On top of a lifting robot, a turning platform takes 1,000 kg on bars 320 mm each side of its axis, at worst 6.6 kN on one. It sits on a slewing ring, whose top face is z = 0, with eight M8 threads on a 184 mm radius. Two 6 mm dowels, opposite each other on that radius and each midway between two threads, stand 8 mm out of the ring; their distance scatters by ±0.4 mm. A camera on the axis looks up and needs a view at least 170 mm wide, through a window 216 mm across and 4 thick, glued on from below. Nothing may hang below z = 0 inside a 160 mm radius. Beyond 370 mm the fixed lid underneath rises to z = 3. Rubber pads, 3 mm thick, go on top and must end at z = 15. The whole robot has a mass limit, and 800 are built a year.

The pads leave 12 mm for the plate. In 6061-T6 it weighs 12 kg; steel would weigh 36. It is laser cut as a 788 mm disc with a 186 mm hole, then milled from below.

The worst load on a bar acts 136 mm outside the screws: 6,600 x 0.136 = 898 N m. Across the 605 mm of full thickness there, that is 62 MPa on average. The peak will be higher, so the plate stays solid from 161 to 354 mm radius.

Inside that, a 5 mm recess takes the window and keeps it above z = 0. Outside it, the rim is 5 mm thick and passes 4 mm over the lid.

One dowel gets a 6.05 mm hole. The other gets a slot of that width, 8 mm long, pointing at the first. It takes up ±1 mm of distance but still fixes the angle. The screws are countersunk.

CAD program (CadQuery, mm):

```python
"""Lift plate. Solid from the bearing to the rim: 1000 kg on two bars 640 apart bend it by 1.6 and 80 MPa, and 125 MPa in a stop.
To hoist the robot, four of its screws are changed for long M8 eye bolts."""

import math
import cadquery as cq

PLATE_R = 394
PLATE_HOLE_R = 93
PLATE_T = 12
PLATE_RIM_R = 354
PLATE_RELIEF = 5
RIM_RELIEF = 7
PLATE_TURN = 30
PLATE_RECESS_R = 161
RING_SCREW_R = 184
RING_SCREWS = 8
CLEAR = {3: 3.4, 4: 4.5, 5: 5.5, 6: 6.6, 8: 9}


def sin(degrees):
    return math.sin(math.radians(degrees))


def cos(degrees):
    return math.cos(math.radians(degrees))


def bearing_of(a, b):
    return math.degrees(math.atan2(b[1] - a[1], b[0] - a[0]))


def polar(radius, count, start=0, at=(0, 0)):
    return [(at[0] + radius * cos(start + k * 360 / count), at[1] + radius * sin(start + k * 360 / count)) for k in range(count)]


def turn(*profile):
    """Revolves a half section of (radius, z) about z."""
    return cq.Workplane("XZ").polyline(profile).close().revolve(360, (0, 0, 0), (0, 1, 0))


PLATE_SCREWS, PLATE_DOWELS = polar(RING_SCREW_R, RING_SCREWS, PLATE_TURN + 22.5), polar(RING_SCREW_R, 2, PLATE_TURN)
DOWEL_D = 6
DOWEL_WAY = DOWEL_D + 0.05
DOWEL_SLOT_L = 8


def dowel_slot(dowels):
    """It points at the first dowel: its flanks clock the ring, and its length takes up the scatter of the dowels' distance."""
    return cq.Workplane("XY").pushPoints(dowels[1:]).slot2D(DOWEL_SLOT_L, DOWEL_WAY, bearing_of(*dowels))


plate = (
    turn((PLATE_HOLE_R, PLATE_RELIEF), (PLATE_RECESS_R, PLATE_RELIEF), (PLATE_RECESS_R, 0), (PLATE_RIM_R, 0), (PLATE_RIM_R, RIM_RELIEF), (PLATE_R, RIM_RELIEF),
         (PLATE_R, PLATE_T), (PLATE_HOLE_R, PLATE_T))
    .cut(dowel_slot(PLATE_DOWELS).extrude(PLATE_T))
    .faces(">Z").workplane(origin=(0, 0, PLATE_T))
    .pushPoints(PLATE_DOWELS[:1]).hole(DOWEL_WAY)
    .pushPoints(PLATE_SCREWS).cskHole(CLEAR[8], 17.92, 90)
)

result = plate
```
